We need the inner half of the left wheel's gear case, which is also the wheel's swinging arm. Measure from the wheel axle and from the joint with the outer half.

- Axle bush: 8 mm across, 6 mm long under a 12 mm flange, which lies on the joint.
- Pivot: a 3 mm pin, 41 mm ahead and 4 mm down. The fixed cover's wall is 23.6 mm inboard.
- Two 2 mm gear pins: 15.5 ahead, 5.3 up; 30.8 ahead, 10.6 up. Their gears start 2.6 and 0.3 mm outboard. The second named has a gate stub at 4.5 mm radius.
- Motor, inboard: 46.1 ahead, 15.9 up; 6.2 mm boss, M2.5 holes 17 mm apart, square to the line of gears.
- Outer half's 2.2 mm screws: 17.2 down; 5.6 behind, 16.3 up; 53 ahead, 1.2 up.

The tyre runs 2.3 mm inboard. Its hub is hollow, 40 mm wide, with a boss 6.3 mm inboard. The tyre carries 20 N, 11.3 mm inboard, and 0.45 N·m. Household dust; 100,000 a year.

One piece must hold five axes at their centres beside a running tyre. Glass-filled nylon is stiff enough for that, and moulding forms all the seats at once.

The plate is 1.8 mm thick, which leaves 0.5 mm to the tyre. The bush needs more length, so its seat, 11.6 mm across, reaches 6 mm inboard into the hollow hub. That brings the support close to the load. The bore is 0.05 mm under the bush for a press fit.

A 6.8 mm tube carries the pivot almost to the cover, with 0.6 mm of play. Its bore tapers open toward the joint, so the pin bears at the far end, where it steadies the arm best. A cone at the tube's root spreads the load into the plate, and a small fin keeps dirt from the motor.

The gear pins sit in blind 2.02 mm holes, so they cannot work out inboard. A groove 0.4 mm deep clears the gate stub. Recesses leave 1.5 mm under the motor screws' heads.

The model, in build123d:

```python
"""Left arm plate, in its place in the robot: x from the robot's middle, y to the rear, z up from the floor.

The wheel axle is at y = 0, z = 32 and the joint at x = -117.8. The plate is drawn for the right side, then mirrored.
"""

import math
from functools import cache
from build123d import *

def polar(r, angle, at=(0, 0)):
    return (at[0] + r * math.cos(math.radians(angle)), at[1] + r * math.sin(math.radians(angle)))


DRAFT = 0.6  # degrees, on the taller bosses, the pivot's tube and its bore; the plate's edge and the other holes are straight
SIDES = (-1, 1)  # left, right
PASS = {2.2: 2.5, 2.6: 2.9, 2.9: 3.2}  # clearance holes for tapping screws
COLLAR = (92, 137.4, -64, 35.8)  # the wheel cover's seat
COLLAR_WALL = 2.2
TYRE_D = 64
AXLE_AT = (0, TYRE_D / 2)
PIVOT_AT = (-41, 28)
PIVOT_D = 3
ARM_X = (116, 131)
ARM_SPLIT = 117.8
BUSH_D = 8
BUSH_L = 6
MOTOR_SEAT = 1.5
WHEEL_MODULE = 0.6
WHEEL_TEETH = (11, 43)
FINAL_MODULE = 0.8
FINAL_TEETH = (9, 32)
WHEEL_STEP, FINAL_STEP = WHEEL_MODULE * sum(WHEEL_TEETH) / 2, FINAL_MODULE * sum(FINAL_TEETH) / 2
TRAIN_ANGLE = 161  # from the axle toward the motor
WHEEL_TRAIN = [AXLE_AT, *(polar(FINAL_STEP + k * WHEEL_STEP, TRAIN_ANGLE, AXLE_AT) for k in range(3))]  # axle, two pins, motor
FIRST_GEAR_X = (118.1, 120.1, 123.5)
SECOND_GEAR_X = (120.4, 123.2, 129)
GEAR_PIN_D = 2
GATE_R, GATE_GROOVE = 4.5, (3, 0.4)  # a gear is fed on its web; the first wheel gear's stub runs in a groove of the arm plate (width, depth)
GEAR_PIN_SEAT, ARM_PIN_X = GEAR_PIN_D + 0.02, (116.7, 130.7)  # each pin lies between two blind seats
ARM_R, ARM_NOSE_R = 15.5, 13.2
ARM_SCREWS = [polar(17.2, a, AXLE_AT) for a in (-90, 71)] + [(-53, 33.2)]
WHEEL_MOTOR = (24.4, 30.8, 2, 6, 17)  # 370 can: diameter, length, shaft, its length, between the screws


def outline(points, r=0):
    turn = sum(a[0] * b[1] - b[0] * a[1] for a, b in zip(points, [*points[1:], points[0]]))
    with BuildSketch() as sketch:
        Polygon(*(points if turn > 0 else points[::-1]), align=None)
        if r:
            fillet(sketch.vertices(), r)
    return sketch.face()


def rect(x0, x1, y0, y1, r=0):
    return outline([(x0, y0), (x1, y0), (x1, y1), (x0, y1)], r)


def oblong(at, length, width, angle=0, r=0):
    return rect(-length / 2, length / 2, -width / 2, width / 2, r).moved(Location((*at, 0), angle))


def bar(a, b, width):
    return oblong(((a[0] + b[0]) / 2, (a[1] + b[1]) / 2), math.dist(a, b), width, math.degrees(math.atan2(b[1] - a[1], b[0] - a[0])))


def disc(d, at=(0, 0), bore=0):
    with BuildSketch() as sketch:
        with Locations(at):
            Circle(d / 2)
            if bore:
                Circle(bore / 2, mode=Mode.SUBTRACT)
    return sketch.face()


def discs(d, places):
    return [disc(d, p[:2]) for p in places]


def contour(*points):
    """A closed outline of lines and arcs: a point in a list of its own is the middle of an arc."""
    runs = [run for run in zip(points, [*points[1:], points[0]], [*points[2:], *points[:2]]) if not isinstance(run[0], list)]
    with BuildSketch() as sketch:
        make_face([Edge.make_three_point_arc(a, b[0], c) if isinstance(b, list) else Edge.make_line(a, b) for a, b, c in runs])
    return sketch.face()


def wrap(*circles):
    """The outline of a band round circles (centre, radius), given anticlockwise."""
    ways = [math.degrees(math.atan2(q[1] - p[1], q[0] - p[0]) - math.acos((r - s) / math.dist(p, q))) for (p, r), (q, s) in zip(circles, [*circles[1:], circles[0]])]
    points = []
    for (p, r), before, after in zip(circles, [ways[-1], *ways], ways):
        points += [polar(r, before, p), [polar(r, before + (after - before) % 360 / 2, p)], polar(r, after, p)]
    return contour(*points)


def merged(plus, minus=(), within=None):
    """One sketch: the faces in plus, less those in minus."""
    with BuildSketch() as sketch:
        add(list(plus))
        if minus:
            add(list(minus), mode=Mode.SUBTRACT)
        if within:
            add(within, mode=Mode.INTERSECT)
    return sketch.faces()


def prisms(faces, z0, z1, draft=0, on=Plane.XY):
    """Faces extruded from z0 to z1 along the normal of a plane; they keep their size at z0 and narrow by the draft."""
    solids = []
    for face in faces if isinstance(faces, list) else [faces]:
        solid = Solid.extrude(face.moved(Location((0, 0, z0))), (0, 0, z1 - z0))
        if draft:
            walls = [f for f in solid.faces() if abs(f.normal_at().Z) < 0.5]
            solid = solid.draft(walls, Plane((0, 0, z0), z_dir=(0, 0, z1 - z0)), draft)
        solids.append(solid.moved(on.location))
    return solids


def pad(faces, z0, z1, draft=0, on=Plane.XY):
    add(prisms(faces, z0, z1, draft, on))


def pocket(faces, z0, z1, draft=0, on=Plane.XY):
    add(prisms(faces, z0, z1, draft, on), mode=Mode.SUBTRACT)


def turned(*profile, at=(0, 0), arc=(0, 360)):
    """A profile of (radius, z) revolved about an upright axis."""
    face = contour(*profile).moved(Plane.XZ.location)
    return Solid.revolve(face, arc[1] - arc[0], Axis.Z).moved(Location((*at, 0), arc[0]))


def lead_in(d, places, z, way, on=Plane.XY):
    """Chamfers the mouths of holes that open at z, upward (way = 1) or downward (-1)."""
    low = z - 0.4 * way
    add([turned((0, low), (d / 2 - 0.1, low), (d / 2 + 0.3, z), (0, z), at=p).moved(on.location) for p in places], mode=Mode.SUBTRACT)


def arm_outline(t):
    axle, _, first, motor = WHEEL_TRAIN
    return wrap((axle, ARM_R - t), (first, ARM_R + 0.05 - t), (motor, ARM_NOSE_R - t), ((PIVOT_AT[0] - 3, PIVOT_AT[1] + 2), 5.5 - t))


def arm_lugs():
    inward = lambda p: polar(3, math.degrees(math.atan2(WHEEL_TRAIN[1][1] - p[1], WHEEL_TRAIN[1][0] - p[0])), p)
    return [*discs(5, ARM_SCREWS), bar(ARM_SCREWS[2], inward(ARM_SCREWS[2]), 3)]


def wheel_motor_screws():
    return [polar(WHEEL_MOTOR[4] / 2, TRAIN_ANGLE + 90 * s, WHEEL_TRAIN[3]) for s in SIDES]


@cache
def make_right_arm_plate():
    axle, second, first, motor = WHEEL_TRAIN
    x0, inner = ARM_X[0], COLLAR[0] + COLLAR_WALL + 0.6
    with BuildPart() as plate:
        pad(merged([arm_outline(0), *arm_lugs(), disc(14, PIVOT_AT)]), x0, ARM_SPLIT, on=Plane.YZ)
        pad(disc(13, PIVOT_AT), x0, x0 - 2.4, 45, Plane.YZ)  # spreads the pivot's load
        pad(disc(11.6, axle), x0, ARM_SPLIT - BUSH_L, DRAFT, Plane.YZ)  # seat of the bush
        pad(merged([disc(6.8, PIVOT_AT), bar(PIVOT_AT, polar(8, 10, PIVOT_AT), 1.6)]), x0, inner, DRAFT, Plane.YZ)  # with a fin that keeps dirt from the motor
        pad(disc(4.4, second), ARM_SPLIT, SECOND_GEAR_X[0] - 0.1, DRAFT, Plane.YZ)
        pad(disc(4.4, first), ARM_SPLIT, FIRST_GEAR_X[0] - 0.1, on=Plane.YZ)
        pocket(disc(PIVOT_D + 0.08, PIVOT_AT), inner, ARM_SPLIT, -DRAFT, Plane.YZ)  # it bears at its far end
        pocket(disc(2 * GATE_R + GATE_GROOVE[0], first, 2 * GATE_R - GATE_GROOVE[0]), ARM_SPLIT - GATE_GROOVE[1], ARM_SPLIT, on=Plane.YZ)
        pocket(discs(5.4, wheel_motor_screws()), x0 + MOTOR_SEAT, ARM_SPLIT, on=Plane.YZ)
        pocket([disc(BUSH_D - 0.05, axle), disc(6.3, motor), *discs(PASS[2.2], ARM_SCREWS), *discs(2.8, wheel_motor_screws())], inner - 1, ARM_X[1], on=Plane.YZ)
        pocket(discs(GEAR_PIN_SEAT, (second, first)), ARM_PIN_X[0], ARM_X[1], on=Plane.YZ)
        for d, at, x in ((BUSH_D - 0.05, axle, ARM_SPLIT), (GEAR_PIN_SEAT, second, SECOND_GEAR_X[0] - 0.1), (GEAR_PIN_SEAT, first, FIRST_GEAR_X[0] - 0.1)):
            lead_in(d, [at], x, 1, Plane.YZ)
    return plate.part


shape = make_right_arm_plate()

with BuildPart() as left:
    add(shape.mirror(Plane.YZ))

result = left.part
```
